Design the core of a charging handle. It swings on the end of a camshaft, carries the pawl that turns the shaft's ratchet, and is covered by a plastic grip.

Positions are from the shaft's axis, handle at rest (forward / up, mm):

- Shaft end: round, 13.95 across; 5.4 mm of length between ratchet and clip.
- Swing: 55°, top forward. A fixed 10 mm stud at -14.2 / 35.2 must stop it both ways.
- Pawl: on a 5 mm stud at -6.6 / -37.4.
- Post for the pawl's spring and the handle's spring: 4 mm, at -34.5 / -22.8.
- Grip: two 4 mm cross pins at 39 / 124 and 27 / 54. Inside, it ends 49.5 forward and 147.5 up, and slopes back below to a drum of 32.5 radius round the axis, whose rear edge is 4 forward.
- Behind the axis, 58 mm are free.
- Load: 150 N in use; a 250 N heave at 150 up must do no harm.

Yearly need: 3,000.

All the interfaces lie in one plane, so the lever is a flat 5 mm plate, laser cut, with its pivot and pin seats reamed in one jig.

Behind the axis it is a sector of 48 mm radius, because the stop, the pawl's stud and the spring post all lie 38 to 41 mm out and need metal round them. In front it shrinks to a hub of 25 mm radius, which fits inside the grip's drum.

A curved slot 10.2 mm wide runs round the fixed stud, and its two ends limit the swing to 55°. A heave against the end puts 250 N x 150 / 38 = 990 N on the stud, or 20 MPa on 10 x 5 mm.

The heave bends the arm hardest about 80 mm above the axis, where it has narrowed to 16.7 mm: 250 N x 70 mm = 17.5 N m, which is 75 MPa. S355 carries that easily without heat treatment. The 14 mm bore is round and turns freely on the shaft, so only the pawl drives.

The part in FreeCAD (millimetres):

```python
"""Handle lever.

x runs backward and y up, so the brief's forward figures change their sign here.
The corners are counted from a point 52 mm ahead of the shaft's axis and 98 mm below it.
"""

import math

import FreeCAD as App
import Part
from FreeCAD import Vector


def polar(centre, radius, angle):
    return centre + Vector(math.cos(math.radians(angle)), math.sin(math.radians(angle)), 0) * radius


PLAY = 0.2  # by which the stop's slot is wider than its stud
CAMSHAFT = Vector(52, 98, 0)
HANDLE_D = 14
LEVER_T = 5
STROKE = 45
LOST_MOTION = 10
HANDLE_SWING = STROKE + LOST_MOTION
DRIVE_PAWL = -40  # where the pawl's tip stands on the ratchet, in degrees from straight back
DRIVE_PAWL_LIFT = -6.5
PAWL_R, PAWL_SPAN, PAWL_EAR = 38, 40, 12
HANDLE_STOP_R, HANDLE_STOP_ANGLE, HANDLE_STOP_D = 38, 68, 10
GRIP_PINS = [Vector(13, 222, 0), Vector(25, 152, 0)]
NECK_D = 2.8
STUD_SEAT = 5
RETURN_SPRING = (0.7, 6, 21, 26, 34)
ROUND_POST = RETURN_SPRING[0] / 2 + NECK_D / 2
RETURN_SPAN = RETURN_SPRING[4] - 2 * ROUND_POST
DRIVE_PIVOT = polar(CAMSHAFT, PAWL_R, DRIVE_PAWL - PAWL_SPAN)
DRIVE_EAR = polar(DRIVE_PIVOT, PAWL_EAR, DRIVE_PAWL + DRIVE_PAWL_LIFT)
DRIVE_POST = polar(DRIVE_EAR, RETURN_SPAN, DRIVE_PAWL + 90)


def plate(points):
    """A plate of the lever's thickness through corners (u, v)."""
    wire = Part.makePolygon([Vector(u, v, 0) for u, v in points + points[:1]])
    return Part.Face(wire).extrude(Vector(0, 0, LEVER_T))


def disc(d, centre):
    return Part.makeCylinder(d / 2, LEVER_T, centre)


def rounded(solid, radius, places):
    """The solid with its upright edges at places (u, v) rounded."""
    middles = [Vector(u, v, LEVER_T / 2) for u, v in places]
    edges = [e for e in solid.Edges if any(e.CenterOfMass.distanceToPoint(m) < 0.01 for m in middles)]
    return solid.makeFillet(radius, edges)


def arc_slot(centre, radius, start, swing, width):
    """A slot with round ends along an arc."""
    end, middle, r = start + swing, start + swing / 2, width / 2
    inner, outer = radius - r, radius + r
    arcs = [
        Part.Arc(polar(centre, outer, start), polar(centre, outer, middle), polar(centre, outer, end)),
        Part.Arc(polar(centre, outer, end), polar(polar(centre, radius, end), r, end + 90), polar(centre, inner, end)),
        Part.Arc(polar(centre, inner, end), polar(centre, inner, middle), polar(centre, inner, start)),
        Part.Arc(polar(centre, inner, start), polar(polar(centre, radius, start), r, start - 90), polar(centre, outer, start)),
    ]
    return Part.Face(Part.Wire([arc.toShape() for arc in arcs])).extrude(Vector(0, 0, LEVER_T))


lever = disc(96, CAMSHAFT)
lever = lever.cut(plate([(0, 40), (51, 40), (51, 98), (36, 120), (36, 150), (0, 150)]))

grip = plate([(32, 108), (52, 140), (22, 172), (19, 238), (5, 238), (5, 165)])
grip = rounded(grip, 20, [(22, 172), (5, 165)])
grip = rounded(grip, 4, [(19, 238), (5, 238)])
lever = lever.multiFuse([disc(50, CAMSHAFT), grip]).removeSplitter()

stroke = arc_slot(CAMSHAFT, HANDLE_STOP_R, HANDLE_STOP_ANGLE - HANDLE_SWING + 0.15, HANDLE_SWING - 0.3, HANDLE_STOP_D + PLAY)
holes = [disc(HANDLE_D, CAMSHAFT), disc(STUD_SEAT, DRIVE_PIVOT)]
holes += [disc(4, centre) for centre in [DRIVE_POST, *GRIP_PINS]]
for tool in [stroke, *holes]:
    lever = lever.cut(tool)

# the camshaft's axis falls on the piece's origin
result = lever.removeSplitter().translated(-CAMSHAFT)
Part.show(result)
```
